Each side of a desk robot's head carries a round lamp that shows from the side, and from in front, when it is listening. Design its cover. The datum is the middle of its seat, with height outward.
- Seat: a flat ring in the head, 29 mm inside and 38.2 outside.
- At the top and bottom of the seat are notches 4.2 mm wide and at least 2.2 deep, reaching 18.8 mm from the centre, with walls that lean 15 degrees.
- The head rises round the seat. At the back this wall has a hollow 5 mm wide, reaching 19.8 mm from the centre, for the stub of a moulding gate.
- A round lamp board, 34 mm across and 1.6 thick, lies against the back of the seat, its front 2.2 mm below the datum.
- One 2.2 × 6.5 mm screw through the board's centre, from inside the head, must hold both cover and board, with no rattle.
- The cover mustn't turn on its screw, and no fixing may show outside.
- It may stand out up to 20 mm.
- 40,000 a year, two per robot.

To be seen from in front as well as from the side, the lamp has to stand out from the head. So the cover is a dome, 38 mm across and 13 high, with a 7 mm rounded edge. It is moulded in diffusing polycarbonate, 1.8 mm thick, which hides the separate lamps on the board.

A boss in the middle runs back to the board and takes the screw from inside, so the outside stays clean. The boss ends 2.1 mm below the seat, while the board's front is at 2.2. That 0.1 mm lets the screw pull dome and board against the seat from both sides, and neither rattles. The pilot hole is 1.85 mm, wide enough not to crack polycarbonate.

Two keys under the rim, 4 mm wide and 1.6 deep, sit in the notches and stop the dome from turning. Boss and keys lie in the core, so the polished cavity forms the whole visible face. The gate is on the rim at the back, where the hollow clears its stub, up to 0.5 mm proud. Elsewhere the rim has only 0.1 mm round it.

The part in CadQuery (millimetres):

```python
"""Ear lens."""

import math
import cadquery as cq

THIN = 1.8
DRAFT = 1
BIG, SMALL = 2.9, 2.2  # thread-forming screws
BOSS = {BIG: 6, SMALL: 4.6}
PC_PILOT = 1.85
EAR_BACK = 11
EAR_UP = 6
EAR_D = 38
EAR_H = 13
EAR_EDGE = 7
EAR_SEAT = 2.2
EAR_KEY, EAR_NIP = (4, 1.6), 0.1  # the boss is short by the nip, so the screw draws lens and board onto the seat


def taper(depth, angle=DRAFT):
    return abs(depth) * math.tan(math.radians(angle))


EAR_DRAFT = math.hypot(EAR_BACK, EAR_UP) + 2.5


def peg(at, tip, root, d, draft=0.7):
    """A drafted pin along z, d across at its tip."""
    return cq.Workplane(
        obj=cq.Solid.makeCone(
            d / 2,
            d / 2 + taper(root - tip, draft),
            abs(root - tip),
            cq.Vector(*at, tip),
            cq.Vector(0, 0, root - tip),
        )
    )


def ear_key(deep):
    """A tapered bar across the ear: its two ends are the lens's keys, and their notches in the seat."""
    width, length = EAR_KEY[0], EAR_D - 0.6
    narrow = 2 * taper(deep, EAR_DRAFT)
    return (
        cq.Workplane("XY")
        .rect(width, length)
        .workplane(offset=-deep)
        .rect(width - narrow, length - narrow)
        .loft(combine=True)
    )


def ear_section(inset):
    r, top, edge = EAR_D / 2 - inset, EAR_H - inset, EAR_EDGE - inset
    crown = ((r - 0.5) ** 2 + 1.6**2) / (2 * 1.6)  # radius of the crown, level at the axis
    low = top - crown  # height of the crown's centre
    lean = math.atan2(0.5, top - 1.6)  # the wall's draft

    # centre of the rounded edge, tangent to wall and crown
    across = r * math.cos(lean) - low * math.sin(lean) - edge
    along = math.sqrt((crown - edge) ** 2 - across**2)
    x = across * math.cos(lean) - along * math.sin(lean)
    z = low + across * math.sin(lean) + along * math.cos(lean)

    turn = math.atan2(x, z - low)  # from the axis to the end of the crown
    mid = (lean + math.pi / 2 - turn) / 2
    return (
        cq.Workplane()
        .moveTo(0, 0)
        .lineTo(r, 0)
        .lineTo(x + edge * math.cos(lean), z + edge * math.sin(lean))
        .threePointArc(
            (x + edge * math.cos(mid), z + edge * math.sin(mid)),
            (x + edge * math.sin(turn), z + edge * math.cos(turn)),
        )
        .threePointArc(
            (crown * math.sin(turn / 2), low + crown * math.cos(turn / 2)),
            (0, top),
        )
        .close()
        .val()
    )


boss, hole, top, end = BOSS[SMALL] / 2 - 0.05, PC_PILOT / 2, EAR_H - THIN + 0.2, EAR_NIP - EAR_SEAT

# two keys under the rim keep it from turning on its screw
keys = ear_key(EAR_KEY[1]).cut(peg((0, 0), 0, -EAR_SEAT, EAR_D - 2 * THIN))

section = (
    cq.Sketch()
    .face(ear_section(0))
    .face(ear_section(THIN), mode="s")
    .polygon(
        [
            (0, top),
            (hole - 0.12, top),
            (hole, end + 5.5),
            (hole, end + 0.3),
            (hole + 0.3, end),
            (boss, end),
            (boss + 0.15, top + 0.6),
            (0, top + 0.6),
            (0, top),
        ]
    )  # screw boss
    .clean()
)

lens = (
    cq.Workplane("XZ")
    .placeSketch(section)
    .revolve(360, (0, 0, 0), (0, 1, 0))
    .union(keys)
)

result = lens
```
